A 200 N gas spring brings a truck's hand tiller upright, and this part is the pivot for its lower end, between two 6 mm steel cheeks with 10 mm holes and their outer faces 64 mm apart. The spring's eye, 10 mm wide with a 10 mm bore, sits in the middle, kept there by a push-on clip on the pin at each side. When the tiller is pulled right down, its stem comes to rest on this part with two 3 mm flanges, 22.5 mm either side of the middle, and a hard pull puts 1.8 kN on them together; a fitter must be able to change the spring with hand tools, and 150 are used a year.

The spring alone would hardly load a 10 mm pin; the stop sets the strength. If one flange takes the whole 1.8 kN, 6.5 mm from the middle of its cheek and 51.5 mm from that of the other, the bending is 10.4 Nm, or about 107 MPa. C45 stands that without hardening, so it is simply turned from bar.

The shank is 9.95 mm, which slides into the 10 mm holes by hand. A head 14 mm across and 3 thick stops it on one side. On the other, a groove takes a standard 10 mm circlip, which comes off with circlip pliers.

The groove starts 65.8 mm from the head. That leaves 1.8 mm beyond the cheeks, for 1.5 mm of shims and a little play, so the welded cheeks may vary in width. The end runs on to 69 mm to back up the groove, with a small chamfer to find the holes.

The part in FreeCAD (millimetres):

```python
"""Strut foot pin. z = 0 is under its head, on the outer face of one cheek, and the shank points toward -z; the middle between the cheeks is at z = -32."""

import FreeCAD as App
import Part
from FreeCAD import Vector

SIDE_PLAY, SHIM_T = 2, 1.5  # a side, for the weldments' tolerance; shims to suit (0 to 3) lie under each circlip and beside what must be located
PIN_PLAY = 0.05
PIN_HEAD = 3
PIN_TAIL = 3.5
EYE_W = 30
LUG_T = 15
CLEVIS_GAP = EYE_W + 2 * SIDE_PLAY
LUG_Y = (CLEVIS_GAP + LUG_T) / 2  # for the truck's clevises with 15 mm cheeks; this pin's 6 mm cheeks share only their width outside, CLEVIS_W
CLEVIS_W = 2 * LUG_Y + LUG_T
STRUT_PIN = 10


def turned(profile):
    """A profile (r, z) revolved about z."""
    points = [Vector(r, 0, z) for r, z in profile]
    face = Part.Face(Part.makePolygon(points + points[:1]))
    return face.revolve(Vector(0, 0, 0), Vector(0, 0, 1), 360)


def grooved(d, grip):
    """The end of a pin, with a DIN 471 groove after its grip and its shims."""
    r, seat, end, (groove, width) = (d - PIN_PLAY) / 2, -grip - SHIM_T - 0.3, -grip - SHIM_T - PIN_TAIL, {10: (4.8, 1.1), 20: (9.5, 1.3), 25: (11.95, 1.3)}[d]
    return [(r, seat), (groove, seat), (groove, seat - width), (r, seat - width), (r, end + 0.6), (r - 0.6, end), (0, end)]


def strut_pin_profile(grip):
    return [(0, PIN_HEAD), (6.5, PIN_HEAD), (7, PIN_HEAD - 0.5), (7, 0), ((STRUT_PIN - PIN_PLAY) / 2, 0), *grooved(STRUT_PIN, grip)]


grip = CLEVIS_W
profile = strut_pin_profile(grip)

result = turned(profile)
Part.show(result)
```
